Two belt drives in a robot's forearm run one to one at up to 6,000 r/min, with a motor peak of 1.43 N m, and this part sits on all four shafts, each 8 mm in diameter with a 3 x 3 x 10 key. The belts are HTD 5M, 9 mm wide, 400 and 575 mm long, at centre distances of 150 and 237.5 mm, and the motors shift 2 mm each way. On the driven shafts it stops against a 12 mm shoulder or the inner ring of an 8 x 22 x 7 bearing, and there it can be 14 mm long. With four in each robot, 1,200 are needed a year.

The belts settle the tooth count: (400 - 2 × 150) / 5 = 20, and the longer belt gives the same. The pitch diameter is then 31.8 mm, and the peak pull 1.43 / 0.0159 = 90 N.

Aluminium 6061 keeps the inertia low and is strong enough. The key takes 1.43 N m / 4 mm = 358 N, about 43 MPa on its flank. The body is turned from bar, its tooth gaps are milled and the keyway is broached.

The toothed part is 11 mm wide for the 9 mm belt. There is a flange of 36 mm at one end only: the motor's pulley is fitted with it inward and the driven one with it outward, so together they keep the belt on. At the other end a nose of 10.4 mm touches only the shoulder or the inner ring. An M3 set screw on the key stops the pulley from creeping along the shaft.

The model, in CadQuery:

```python
"""Wrist pulley."""

import math
import cadquery as cq

TIGHT_BORE = 0.02
KEYS = {3: (1.8, 1.4), 5: (3, 2.3), 6: (3.5, 2.8)}  # square keys, DIN 6885: depth in the shaft and in the hub
KEY = 3
BELT_PITCH, BELT_LINE, BELT_GROOVE, BELT_DEPTH = 5, 0.57, 3.2, 2.2
FLANGE_T, RIM, WIDTH, NOSE, SCREW = 2, 2.5, 11, 1, 3
SMALL_TEETH = 20
PULLEY_L = FLANGE_T + WIDTH + NOSE
SHAFT_D, SHAFT_NOSE = 8, 10.4

# The flange lies on z = 0; the nose at the other end bears on a shoulder or a bearing's inner ring.
# A key carries the torque, and a set screw on the key keeps the pulley in its place.
d = SMALL_TEETH * BELT_PITCH / math.pi - 2 * BELT_LINE
top = FLANGE_T + WIDTH
root = d / 2 - BELT_DEPTH
flange_r = round(d + 2 * RIM) / 2
bore_r = (SHAFT_D + TIGHT_BORE) / 2
lead = 0.3
keyway_top = SHAFT_D / 2 + KEYS[KEY][1]
screw_at = FLANGE_T + WIDTH / 2

wheel = (
    cq.Workplane("XZ")
    .polyline([
        (bore_r + lead, 0),
        (flange_r, 0),
        (flange_r, FLANGE_T),
        (d / 2, FLANGE_T),
        (d / 2, top),
        (SHAFT_NOSE / 2, top),
        (SHAFT_NOSE / 2, PULLEY_L),
        (bore_r + lead, PULLEY_L),
        (bore_r, PULLEY_L - lead),
        (bore_r, lead),
    ])
    .close()
    .revolve(360, (0, 0, 0), (0, 1, 0))
)

grooves = (
    cq.Workplane("XY", origin=(0, 0, FLANGE_T))
    .polarArray(root + BELT_GROOVE, 0, 360, SMALL_TEETH)
    .slot2D(2 * BELT_GROOVE, BELT_GROOVE)
    .extrude(PULLEY_L)
)

# In a hub for a shaft of d, on its +x side.
keyway = cq.Workplane("XY").center(keyway_top / 2, 0).rect(keyway_top, KEY).extrude(PULLEY_L)

screw = cq.Workplane("YZ").center(0, screw_at).circle(SCREW / 2).extrude(d)

result = wheel.cut(grooves).cut(keyway).cut(screw)
```
